Front half of a small air-driven swing drive's body. Datum: mounting face, z rearward; angles from the top.
- Bracket: 16 mm h8 boss, 2 high; three M3 screws at 0, 120 and 240° on a 29 circle, entering 5.5 at most.
- Ball bearing, 13 outside, z −2 to 3, held by its outer ring; seal 10.7 across. A 7.7 neck turns behind it.
- Chamber: 21 bore, z 5 to the joint at 14. Rubber lips, 21.4 across when free and swelling to 22 at the joint, run here, entering from behind.
- Rear half: 37.4 outside, its 34 skirt starting at z 12.1. Three M2.5 screws in line with the M3s reach z 8. Dowel 2.5 at 180°, radius 14.8, 4 deep. O-ring 23 × 1 between the halves.
- Barrier: two curved tenons, radius 8.25, ±47°, 16° between end centres, 2.28 over their ribs, 1.4 long, pressed in.
- 8 bar; 1.5 N m on the barrier.
- 5,000 a year.

Nearly every interface is round and on one axis, so I turn it from 6061-T6 bar, then mill, drill and tap it from both sides and anodise it.

The bearing seat is 12.99, a light press, with its shoulder at z 3. An 11 mm relief, 0.4 deep, keeps the shoulder off the bearing's seal. An 8 mm hole clears the neck by 0.15 all round.

The bore's last millimetre opens by 0.3 on the radius, to 21.6 across, so the 21.4 lips enter without being cut. Their swell fills the flare, with the same 0.2 squeeze as in the bore. The joint face carries the O-ring groove, 22.6 to 25.1 across and 0.8 deep, which squeezes the cord 20%. It ends 0.6 short of the screw countersinks.

The pilot is 33.97 for the 34 skirt. The tenon slots are 2.2 wide, so the ribs crush by 0.08, and 1.6 deep, so the tenons never bottom. The M2.5 holes run into the M3 holes' run-out, in line, so one circle serves both.

CAD program (build123d, mm):

```python
"""Front housing."""

import math
from build123d import *

BODY_D = 37.4
FRONT_L = 12
EDGE = 0.2  # chamfer on outer edges
FINE_EDGE = 0.1  # chamfer at the seam and the mouths of threads
LEAD_IN = 0.3  # chamfer on the shaft hole, the pilot and the dowel hole
BOSS_D = 16  # centring boss
BOSS_FIT = 0.02  # h8 once anodised
BOSS_H = 2
SEAT_FIT = 0.01  # N7: the bearing seats are this much under size
SEAT_LEAD = 0.5  # length of the cone that leads a bearing in
RELIEF_D = 11  # keeps the shoulder off the bearing's seal and inner ring
RELIEF_DEPTH = 0.4
SHAFT_HOLE_D = 8  # passes the neck behind the bearing
BORE_D = 21
CHAMBER_R = 0.8  # corner between bore and end wall
FLARE, FLARE_L = 0.3, 1  # the bore's mouth opens at 17 degrees to lead the lips in; the lips follow this outline
FRONT_WALL = 5
PILOT_D = 34  # H7 in the skirt
PILOT_PLAY = 0.03
PILOT_L = 2
JOINT_Z = FRONT_L + PILOT_L
GLAND_INSIDE_D, GLAND_OUTSIDE_D = 22.6, 25.1
GLAND_DEPTH = 0.8  # squeezes the cord by 20% and is filled to 79%
DOWEL_D = 2.5
DOWEL_R = 14.8  # at 180 degrees from the top
DOWEL_DEPTH = 4  # in the front half; the rest finds the rear half before lips, pilot and tenons do
DOWEL_FIT = 0.01  # reamed this much under size in the front half and over size in the rear
DOWEL_DRILL = 2.3
REAM_RUN_OUT = 0.6
M3 = 3
M3_DRILL = 2.5
M25 = 2.5
M3_SINK_D = M3 + 2 * FINE_EDGE  # the countersink clears the tap's crests
DRILL_POINT = 140
RUN_OUT = 1.2  # drilled depth beyond a blind thread
HOLE_CIRCLE_D = 29
HOLE_COUNT = 3
MOUNT_DEPTH = 5.5
BEARING_D = 13
SEAT_D = BEARING_D - SEAT_FIT
FRONT_WIDTH = 5
SLOT_R, SLOT_ANGLE, SLOT_ARC = 8.25, 47, 16  # curved slots in the end wall take the barrier's tenons
SLOT_W, SLOT_DEPTH = 2.2, 1.6


def polar(radius, from_top):
    """A point so many degrees from +Y, toward +X."""
    return radius * math.sin(math.radians(from_top)), radius * math.cos(math.radians(from_top))


def point_length(d, angle=DRILL_POINT):
    return d / 2 / math.tan(math.radians(angle / 2))


SCREW_PLACES = [polar(HOLE_CIRCLE_D / 2, k * 360 / HOLE_COUNT) for k in range(HOLE_COUNT)]
DOWEL_PLACE = (0, -DOWEL_R)


def turned(points):
    """A solid of revolution about Z, from the corners of its half section."""
    with BuildPart() as solid:
        with BuildSketch(Plane.XZ):
            with BuildLine():
                Polyline(points, close=True)
            make_face()
        revolve(axis=Axis.Z)
    return solid.part


def blind_thread(depth):
    """A countersunk M3 hole down from z = 0, with its run-out and drill point."""
    drilled = depth + RUN_OUT
    return turned([(0, 0), (M3_SINK_D / 2, 0), (M3 / 2, -FINE_EDGE), (M3 / 2, -depth), (M3_DRILL / 2, -depth),
                   (M3_DRILL / 2, -drilled), (0, -drilled - point_length(M3_DRILL))])


def dowel_hole(d, depth):
    """A reamed hole down from z = 0, with its lead-in, run-out and drill point."""
    drilled = depth + REAM_RUN_OUT
    return turned([(0, 0), (d / 2 + LEAD_IN, 0), (d / 2, -LEAD_IN), (d / 2, -depth), (DOWEL_DRILL / 2, -depth),
                   (DOWEL_DRILL / 2, -drilled), (0, -drilled - point_length(DOWEL_DRILL))])


def tenon_outlines(width, arc=SLOT_ARC):
    """The two curved slots that hold one end of the barrier."""
    with BuildSketch() as outlines:
        SlotArc(Edge.make_three_point_arc(*(polar(SLOT_R, SLOT_ANGLE + k * arc / 2) for k in (-1, 0, 1))), width)
        mirror(about=Plane.YZ)
    return outlines.sketch


def housing_blank(length, wall, bearing_width, joint, mouth):
    """A turned half: boss, bearing seat, chamber, the barrier's slots and the given corners of its joint face, which lies at z = mouth."""
    shoulder, boss, slots = bearing_width - BOSS_H, (BOSS_D - BOSS_FIT) / 2, tenon_outlines(SLOT_W)
    with BuildPart() as half:
        with BuildSketch(Plane.XZ) as section:
            with BuildLine():
                Polyline(
                    (SEAT_D / 2 + EDGE, -BOSS_H), (boss - EDGE, -BOSS_H), (boss, EDGE - BOSS_H), (boss, 0),
                    (BODY_D / 2 - EDGE, 0), (BODY_D / 2, EDGE), (BODY_D / 2, length - FINE_EDGE), (BODY_D / 2 - FINE_EDGE, length),
                    *joint, (BORE_D / 2 + FLARE, mouth), (BORE_D / 2, mouth - FLARE_L),
                    (BORE_D / 2, wall), (SHAFT_HOLE_D / 2 + LEAD_IN, wall), (SHAFT_HOLE_D / 2, wall - LEAD_IN),
                    (SHAFT_HOLE_D / 2, shoulder + RELIEF_DEPTH), (RELIEF_D / 2, shoulder + RELIEF_DEPTH), (RELIEF_D / 2, shoulder),
                    (SEAT_D / 2, shoulder), (SEAT_D / 2, SEAT_LEAD - BOSS_H),
                    close=True,
                )
            make_face()
            fillet(section.vertices().sort_by_distance((BORE_D / 2, wall, 0))[0], CHAMBER_R)
        revolve(axis=Axis.Z)
        with BuildSketch(Plane.XY.offset(wall)):
            add(slots)
        extrude(amount=-SLOT_DEPTH, mode=Mode.SUBTRACT)
        chamfer(half.edges(Select.LAST).group_by(Axis.Z)[-1], EDGE)
    return half.part


pilot_r = (PILOT_D - PILOT_PLAY) / 2
pilot = [(pilot_r, FRONT_L), (pilot_r, JOINT_Z - LEAD_IN), (pilot_r - LEAD_IN, JOINT_Z)]
blank, mounting_thread = housing_blank(FRONT_L, FRONT_WALL, FRONT_WIDTH, pilot, JOINT_Z), blind_thread(MOUNT_DEPTH)
dowel_seat = dowel_hole(DOWEL_D - DOWEL_FIT, DOWEL_DEPTH)
with BuildPart() as housing:
    add(blank)
    with BuildSketch(Plane.XY.offset(JOINT_Z)):  # O-ring groove
        Circle(GLAND_OUTSIDE_D / 2)
        Circle(GLAND_INSIDE_D / 2, mode=Mode.SUBTRACT)
    extrude(amount=-GLAND_DEPTH, mode=Mode.SUBTRACT)
    with Locations([Location(place, (180, 0, 0)) for place in SCREW_PLACES]):  # mounting face: 3 x M3 on PCD 29
        add(mounting_thread, mode=Mode.SUBTRACT)
    with Locations([(x, y, JOINT_Z) for x, y in SCREW_PLACES]):  # M2.5 for the housing screws
        CounterSinkHole(M25 / 2, M25 / 2 + FINE_EDGE, JOINT_Z - MOUNT_DEPTH, 90)
    with Locations((*DOWEL_PLACE, JOINT_Z)):
        add(dowel_seat, mode=Mode.SUBTRACT)

result = housing.part
```
